A vehicle's wheel gearmotor must be moved along its leg to tension a chain, then clamped. Design the plate between the two. From the gearbox axis, the gearbox has an 80 mm pilot, 6 mm long, and four M8 threads on a 130 mm circle at 45°. On the other side is a flat steel pad, 108 mm wide and 15 mm thick, with M12 threads at x = ±40 mm, 76 mm below and 90 mm above the axis. Their 10.9 screws have 24 mm flange heads. The axis must move 3 mm down and 17 mm up. A jack lug, 20 mm wide, will be welded on the pad side above the axis. The chain pulls with 18 kN toward the wheel. Rain reaches it; 300 a year.

The plate has to hold by friction once it is set. Four M12 screws at about 55 kN each, with a friction of 0.15, hold 33 kN against the chain's 18. I use 8 mm S355, zinc plated, because paint would settle under the screws.

The outline is 120 x 200 mm. Four 13.5 mm slots run in from the top and bottom edges and let the screws come to 73 mm from the axis, which gives just the travel asked. Closed slots would have to reach past 93 mm and make the plate longer. At full take-up the lower flange heads overhang the edge by 5 mm, which I accept.

The gearbox screws lie over the pad, so their heads can't stand out. They are countersunk 4.5 mm deep from the pad side. The blank is laser-cut; the 80 mm pilot bore and the screw holes are then machined in one set-up, so that they share a centre.

CAD program (CadQuery, mm):

```python
"""Motor plate. Slides in its slots to tension the chain"""

import math
import cadquery as cq

CLEAR = {3: 3.4, 4: 4.5, 5: 5.5, 6: 6.6, 8: 9, 10: 11, 12: 13.5, 16: 17.5}


def sin(a):
    return math.sin(math.radians(a))


def cos(a):
    return math.cos(math.radians(a))


def four(x, y):
    return [(-x, -y), (x, -y), (x, y), (-x, y)]


def ring(d, count, start=45):
    return [(d / 2 * cos(start + k * 360 / count), d / 2 * sin(start + k * 360 / count)) for k in range(count)]


SLOT_X, SLOT_END = 40, 73
MOTOR_PLATE, PLATE_T = (120, 200), 8
GEAR_PILOT = 80
GEAR_SCREWS = ring(130, 4)
SINK_D = 18  # ISO 10642 M8

plate = (
    cq.Workplane("XY")
    .box(*MOTOR_PLATE, PLATE_T, centered=(True, True, False))
    .edges("|Z")
    .fillet(12)
    .faces(">Z")
    .workplane()
    .hole(GEAR_PILOT)
    .pushPoints(four(SLOT_X, MOTOR_PLATE[1] / 2))
    .slot2D(MOTOR_PLATE[1] - 2 * SLOT_END + CLEAR[12], CLEAR[12], 90)
    .cutBlind(-PLATE_T)
)
plate = (
    plate.faces("<Z")
    .workplane(origin=(0, 0, 0))
    .pushPoints(GEAR_SCREWS)
    .cskHole(CLEAR[8], SINK_D, 90)
)

result = plate
```
